- Core of a hexapod leg's drive: aligns motor, screw bearings and sliding nut.
- Datum: end face of the motor housing's neck, z up; angles about the axis.
- Neck: 26 H7 bore below z 0. A sleeve above, bore 28.5 H7, clamps at z 22, then narrows to 27 mm.
- Two bearings, 15 × 5 mm, z −3 to 7, held from below by an M17 × 0.5 ring.
- Bronze ring on the nut, 17.95 mm: runs z 9 to 72, stops at 9.
- 12 mm coupling; its set screws face 90° at z −19.5 and −10.5.
- Motor flange, 20 mm, enters at z −27.5; M3 set screws at 60°, 180°, 300°, z −25.
- Switch board, 66 × 9 mm, at 0°: Hall sensors at z 12, 37, 62; screws at 20 and 54; lead runs down.
- 2 mm locating pin: 180°, z −1.5.
- 500 N peak thrust, but up to 725 N on screw and stop when nothing drags; 0.13 N m.
- 720 yearly.

Motor, screw bearings and nut must share one axis, so all are seated in this one piece, 99.5 mm long. Stainless 303 turns well, is a good partner for the bronze ring and lets the magnet's field through. It is turned, then milled along one side.

The collar, z 0 to 22, is the only part that is clamped. The 15 H7 bearing bore and the 18 H7 running bore are separated by a 2 mm web. Its lower face is the bearings' shoulder and its upper face the nut's stop.

A flat 11.2 mm from the axis carries the switch board. It is cut 0.5 mm deeper except at two 5 mm lands under the screws, so the board's copper stays off the steel. Three pockets, 6 mm wide and 1.5 mm deep, sink the sensors and leave 0.7 mm of wall to the bore. A 5 mm groove takes the lead past the neck.

Two 4 mm holes let a key reach the coupling's screws once the motor is in place.

CAD program (FreeCAD, mm):

```python
"""Bearing seat."""

import math
import FreeCAD as App
import Part
from FreeCAD import Vector

STROKE = 26  # each way from the middle
EDGE = 0.3  # broken edges
LEAD_IN = 0.5
PLAY = 0.03  # off the shaft at pilots and spigots
FOOT_L = 45
HOUSING_L = 74
NECK_L = 12
SEAT_D, SEAT_SKIRT, SEAT_L, SEAT_COLLAR, SEAT_COLLAR_L, SEAT_TUBE = 26, 27.5, 72, 28.5, 22, 18
SEAT_SHOULDER, SEAT_FLOOR, SEAT_FLAT = 7, 9, 11.2
LAND_L, LAND_H = 5, 0.5  # two lands hold the switch board's copper off the steel
KEY_L = 4
KEY_TIP = 14.1
KEY_Z = -1.5
KEY_HOLE = 2.05
WAY_W, WAY_FLOOR, WAY_FROM = 5, 10, -16  # the groove for the switch board's lead
BEARING_D = 15
BEARING_W = 5
RING_THREAD = (17, 0.5)
RING_BORE = 12.5
FLAG_UNDER = 4
COUPLING_L = 14
COUPLING_HUB = 5
KEYHOLE_D = 4
FLANGE_D = 20
FLANGE_RIM = 1.5
FLANGE_T = 6.5
FLANGE_LOCKS = (60, 180, 300)
SENSORS, SWITCH_SCREWS = (1 - STROKE, 0, STROKE - 1), (-17, 17)  # the platform's ranges take 23.7 of the stroke
SENSOR_POCKET, SENSOR_DEPTH = 6, 1.5
Z_SLEEVE = FOOT_L + HOUSING_L
Z_SEAT = Z_SLEEVE + NECK_L
Z_NUT = Z_SEAT + SEAT_FLOOR + STROKE + FLAG_UNDER
Z_GEAR = Z_SEAT - SEAT_SKIRT - FLANGE_RIM
Z_FLANGE_LOCK = Z_GEAR + (FLANGE_RIM + FLANGE_T) / 2
Z_COUPLING = Z_GEAR + FLANGE_T + 0.5
Z_HUBS = (Z_COUPLING + COUPLING_HUB / 2, Z_COUPLING + COUPLING_L - COUPLING_HUB / 2)
Z_REFERENCE = Z_NUT - FLAG_UNDER / 2


def radial_hole(d, depth, radius, angle, z):
    """A drill that enters at a place on a cylinder and points at its axis."""
    outward = Vector(math.cos(math.radians(angle)), math.sin(math.radians(angle)), 0)
    return Part.makeCylinder(d / 2, depth, outward * radius + Vector(0, 0, z), outward * -1)


def half_section(profile):
    """What is revolved about Z; the profile's corners are (diameter, z) or (diameter, z, size), where size chamfers the corner."""
    corners = [Vector(c[0] / 2, 0, c[1]) for c in profile]
    points = []
    for k, (p, corner) in enumerate(zip(corners, profile)):
        if len(corner) > 2:
            back = (corners[k - 1] - p).normalize()
            ahead = (corners[(k + 1) % len(corners)] - p).normalize()
            points += [p + back * corner[2], p + ahead * corner[2]]
        else:
            points.append(p)
    return Part.Face(Part.makePolygon(points + points[:1]))


RING_AT = SEAT_SHOULDER - 2 * BEARING_W
SEAT = [(FLANGE_D, -SEAT_SKIRT, EDGE), (SEAT_D - 0.4, -SEAT_SKIRT, LEAD_IN), (SEAT_D - 0.4, -13), (SEAT_D - PLAY, -12), (SEAT_D - PLAY, 0), (SEAT_COLLAR - PLAY, 0),
        (SEAT_COLLAR - PLAY, SEAT_COLLAR_L, EDGE), (SEAT_D - 1, SEAT_COLLAR_L), (SEAT_D - 1, SEAT_L, LEAD_IN), (SEAT_TUBE, SEAT_L, LEAD_IN), (SEAT_TUBE, SEAT_FLOOR),
        (RING_BORE, SEAT_FLOOR), (RING_BORE, SEAT_SHOULDER), (BEARING_D, SEAT_SHOULDER), (BEARING_D, RING_AT + 0.5, EDGE), (RING_THREAD[0] - 0.5, RING_AT + 0.5),
        (RING_THREAD[0] - 0.5, RING_AT - 0.4), (RING_THREAD[0], RING_AT - 0.4), (RING_THREAD[0], RING_AT - 6), (RING_THREAD[0] + 0.5, RING_AT - 6),
        (RING_THREAD[0] + 0.5, 8 - SEAT_SKIRT), (FLANGE_D, 8 - SEAT_SKIRT)]
SEAT_SENSORS, SEAT_LANDS = ([Z_REFERENCE - Z_SEAT + z for z in places] for places in (SENSORS, SWITCH_SCREWS))
SEAT_RELIEFS = list(zip([0] + [z + LAND_L / 2 for z in SEAT_LANDS], [z - LAND_L / 2 for z in SEAT_LANDS] + [SEAT_L]))

seat = half_section(SEAT).revolve(Vector(0, 0, 0), Vector(0, 0, 1), 360)
# the switch board's flat
seat = seat.cut(Part.makeBox(SEAT_D, 2 * SEAT_D, SEAT_SKIRT + SEAT_L + 2, Vector(SEAT_FLAT, -SEAT_D, -SEAT_SKIRT - 1)))

r = WAY_W / 2
a, b = Vector(WAY_FLOOR, -r, WAY_FROM), Vector(WAY_FLOOR, r, WAY_FROM)
c, d = Vector(WAY_FLOOR, r, 0), Vector(WAY_FLOOR, -r, 0)
way = Part.Wire([
    Part.Arc(a, Vector(WAY_FLOOR, 0, WAY_FROM - r), b).toShape(),
    Part.LineSegment(b, c).toShape(),
    Part.Arc(c, Vector(WAY_FLOOR, 0, r), d).toShape(),
    Part.LineSegment(d, a).toShape(),
])
seat = seat.cut(Part.Face(way).extrude(Vector(SEAT_D, 0, 0)))

for start, end in SEAT_RELIEFS:
    seat = seat.cut(Part.makeBox(2 * LAND_H, SEAT_D, end - start, Vector(SEAT_FLAT - LAND_H, -SEAT_D / 2, start)))

holes = [radial_hole(SENSOR_POCKET, SENSOR_DEPTH, SEAT_FLAT, 0, z) for z in SEAT_SENSORS]
holes += [radial_hole(1.6, 3, SEAT_FLAT, 0, z) for z in SEAT_LANDS]
holes.append(radial_hole(KEY_HOLE, KEY_L, KEY_TIP, 180, KEY_Z))
holes += [radial_hole(KEYHOLE_D, 6, SEAT_D / 2, 90, z - Z_SEAT) for z in Z_HUBS]  # the key's way to the coupling
holes += [radial_hole(3, 6, SEAT_D / 2, angle, Z_FLANGE_LOCK - Z_SEAT) for angle in FLANGE_LOCKS]
for hole in holes:
    seat = seat.cut(hole)

result = seat.removeSplitter()
Part.show(result)
```
